- A hood round the camera on the face of a public robot. It shades the lenses and keeps fingers off them.
- Datum: the camera's axis, on the head's flat front; z points forward.
- The camera's nose is 71 mm across and comes through a 74 mm hole to z = 14.
- Its windows lie within 27 mm of the axis. From any of them the view must stay free to 45° off the axis.
- A ring screwed to the head from behind clamps the hood. The ring's bore is 104.2 mm, with a recess 112.4 mm wide and 2 deep against the head.
- Nothing should slip in between nose and ring.
- The hood should be dull and dark, and stand cleaning and knocks.
- Ten a year.

Everything here is round about one axis, so the hood is turned from aluminium 6061-T6 tube and painted black.

A flange 112 mm across and 2.2 ± 0.05 thick sits in the ring's recess, so the hood needs no screws of its own. A flange only as thick as the recess is deep, 2 mm, would let the ring meet the head before it presses on the hood, which could then rattle and turn. With 0.2 mm more the ring grips the flange first, and stands about that much off the head. Ahead of it the barrel is 104 mm outside, and its 72 mm bore leaves 0.5 mm round the camera's nose. That closes the gap between nose and ring. The price is a thick wall and 0.31 kg at the front of the head.

The barrel is 28 mm long and ends 14 mm ahead of the lenses. The bore is 72 mm wide up to z = 16, steps out to 76.4 mm for a window, and from z = 20 widens to 87 mm at the rim. From the outermost window the view is then free to atan((43.5 - 27) / 14) = 50°. A straight bore would cut it to 33°.

An open hood would keep a flat hand off the lenses, but not a fingertip: they would lie only 14 mm inside a mouth 87 mm wide. A narrower mouth is no cure, as the free view needs 2 × (27 + 14) = 82 mm there. So a bought window of multispectral zinc sulphide, which passes both heat and light, closes the bore. It is 76 mm across and 4 thick, and is bedded in silicone in its seat, 2 mm ahead of the camera's nose. A push from outside lands on the seat's ledge. With its front at z = 20 the window must be clear over 2 × (27 + 6) = 66 mm, and the ledge leaves 72 mm.

Both faces of the window are coated against reflection, and the camera must be calibrated through it with its lamp on. It adds 0.07 kg, which makes 0.38 kg with the hood. Zinc sulphide is softer than glass: the window is wiped with a soft wet cloth, and a scratched one is cut out of its silicone and replaced. It lies 8 mm inside the rim, which takes most knocks.

The outer rim has a 1.5 mm chamfer. Two shallow arcs are milled into the rim, above and below, with their edges broken.

The part in build123d (millimetres):

```python
"""Lens barrel."""

import math
from build123d import *

EDGE_BREAK = 0.3  # on cut edges that a hand meets


def circle(r, count, start=0):
    return [(r * math.cos(a), r * math.sin(a)) for a in (math.radians(start + 360 * k / count) for k in range(count))]


BARREL_D, BARREL_L, BARREL_BORE, BARREL_FLANGE = 104, 28, 72, 112
BARREL_FLANGE_T = 2.2  # the ring's recess is 2 deep, so the ring grips the flange before it meets the head
WINDOW_SEAT, WINDOW_Z = 76.4, (16, 20)  # for a zinc sulphide window 76 x 4, bedded in silicone
ARC_R, ARC_SPAN, ARC_W, ARC_DEEP = 47, 36, 3, 1.5
LENS_BARREL = [(BARREL_BORE, 0, 0.5), (BARREL_FLANGE, 0, 0.3), (BARREL_FLANGE, BARREL_FLANGE_T, 0.3), (BARREL_D, BARREL_FLANGE_T), (BARREL_D, BARREL_L, 1.5), (87, BARREL_L),
               (WINDOW_SEAT, WINDOW_Z[1]), (WINDOW_SEAT, WINDOW_Z[0]), (BARREL_BORE, WINDOW_Z[0], 0.3)]


def chamfered(corners):
    """The points (radius, height) of a turned outline, with its chamfers."""
    points, out = [Vector(c[0] / 2, c[1]) for c in corners], []
    for k, (corner, p) in enumerate(zip(corners, points)):
        beside = (points[k - 1], points[(k + 1) % len(points)])
        out += [p + (q - p).normalized() * corner[2] for q in beside] if len(corner) > 2 else [p]
    return [(round(p.X, 4), round(p.Y, 4)) for p in out]


def turned(corners):
    with BuildPart() as part:
        with BuildSketch(Plane.XZ):
            Polygon(*chamfered(corners), align=None)
        revolve(axis=Axis.Z)
    return part.part


def slab(shape, plane, amount, mode=Mode.ADD):
    """A sketch, extruded from plane along its normal."""
    extrude(plane * shape, amount=amount, dir=plane.z_dir, mode=mode)


def arc_slot(r, middle, span, width):
    with BuildSketch() as sketch:
        Circle(r + width / 2)
        Circle(r - width / 2, mode=Mode.SUBTRACT)
        Polygon((0, 0), *[circle(2 * r, 1, middle + k * span / 4)[0] for k in range(-2, 3)], align=None, mode=Mode.INTERSECT)
        with PolarLocations(r, 2, middle - span / 2, span, endpoint=True):
            Circle(width / 2)
    return sketch.sketch


with BuildPart() as part:
    add(turned(LENS_BARREL))
    for middle in (90, -90):
        slab(arc_slot(ARC_R, middle, ARC_SPAN, ARC_W), Plane.XY.offset(BARREL_L), -ARC_DEEP, Mode.SUBTRACT)
        chamfer(part.edges(Select.LAST).group_by(Axis.Z)[-1], EDGE_BREAK)

result = part.part
```
